Your part is the middle one of three upright plates in a drone's camera cage. Origin on the roll axis, x across, z up.

Pillars with M3 threads, 35 mm long, join it to the front plate at (±114, 74) and (±113, −38), and to the back plate at (±114, 44) and (±114, −20). A 2 mm roof between it and the front plate has 10 mm tabs at x = −80, 0 and 80, from z = 80 to 82. A camera tray, 188 mm wide, passes through it between z = −48 and −45, and the front and back plates hold its ends. The cameras on it fill x = −89 to 85 up to z = 51 and must slide through.

The cage rolls 25° each way between screw heads 159.3 mm from the axis, the nearest of them 1 mm in front of this plate. For balance it can be clamped up to 5 mm higher or 2 mm lower. Level, it should reach no lower than z = −60 for the sake of the ground, which is 132 mm below the axis.

The cameras weigh up to 1.2 kg, 25 N at full thrust. Build 40 a year.

Since the cameras pass through it, this plate is a ring: 298 × 140 mm outside, with a window of 214 × 112 mm. The window's lower edge is at z = −48, so the tray lies on the sill and the cameras clear the top by 13 mm.

The upper corners have 44 mm radii. That keeps them 157 mm from the roll axis, inside the screw heads. With the cage clamped 5 mm higher they reach 159.0 mm, only 0.3 mm inside, but the ring also turns 1 mm behind the nearest heads. The bottom edge ends at z = −54, or −56 with the cage clamped lowest. Rolled 25° from there, the lower corners reach −97, 35 mm above the ground.

The front and back plates hold the tray's ends and share the 25 N with this ring, so 2 mm phenolic laminate is enough, routed in one pass. Openings in the sides and a row of slots along the top save weight. The roof's tabs enter slots 2.2 mm wide, and adhesive fills the play. The eight pillar holes are 3.4 mm.

The model, in build123d:

```python
"""Rear frame, the middle plate, drawn lying flat: y here is the cage's z, and the thickness rises toward the front plate."""

from build123d import *

PLATE = 2
CLEAR_M3 = 3.4
TAB = 10
TAB_PLAY = 0.2
CAGE_X = 149
CAGE_TOP = 86
CAGE_BOTTOM = -54
CAGE_OUTLINE = [(CAGE_X, CAGE_TOP, 44), (CAGE_X, 0, 60), (122, CAGE_BOTTOM, 30)]
WINDOW_X = 107
WINDOW_TOP = 64
SIDE_WINDOW = [(121, -16, 4), (140, 2, 6), (140, 53, 8), (121, 68, 4)]
FRAME_POSTS, BACK_POSTS = [(114, 74), (113, -38)], [(114, 44), (114, -20)]
ROOF_Z = 80
ROOF_TABS = (-80, 0, 80)
TRAY_Z = -48
UP = (0, 0, 1)


def both(points):
    """Each point and its twin across x = 0."""
    return [(side * p[0], *p[1:]) for p in points for side in (-1, 1)]


def mirrored(half):
    return [*half, *[(-x, y, r) for x, y, r in reversed(half)]]


def rounded(corners):
    """A polygon of corners (x, y, radius)."""
    with BuildSketch() as outline:
        Polygon(*[corner[:2] for corner in corners], align=None)
        for x, y, radius in corners:
            fillet(outline.vertices().sort_by_distance((x, y, 0))[0], radius)
    return outline.sketch


def holes(points, d):
    with Locations(*points):
        Circle(d / 2, mode=Mode.SUBTRACT)


def tab_slots(points, thickness, angle=0):
    with Locations(*points):
        SlotCenterToCenter(TAB - 3 * TAB_PLAY, thickness + TAB_PLAY, rotation=angle, mode=Mode.SUBTRACT)


def cage_frame(sill):
    """The outline and openings that both frames of the cage share."""
    with BuildSketch() as frame:
        add(rounded(mirrored(CAGE_OUTLINE)))
        add(rounded(mirrored([(WINDOW_X, WINDOW_TOP, 16), (WINDOW_X, sill, 10)])), mode=Mode.SUBTRACT)
        add(rounded(SIDE_WINDOW), mode=Mode.SUBTRACT)
        add(rounded([(-x, z, r) for x, z, r in SIDE_WINDOW]), mode=Mode.SUBTRACT)
        with Locations((0, WINDOW_TOP + 8)):
            with GridLocations(40, 0, 5, 1):
                SlotOverall(30, 6, mode=Mode.SUBTRACT)
        holes(both(FRAME_POSTS), CLEAR_M3)
        tab_slots([(x, ROOF_Z + PLATE / 2) for x in ROOF_TABS], PLATE)
    return frame.sketch


with BuildPart() as frame:
    with BuildSketch():
        add(cage_frame(TRAY_Z))
        holes(both(BACK_POSTS), CLEAR_M3)
    extrude(amount=PLATE, dir=UP)

result = frame.part
```
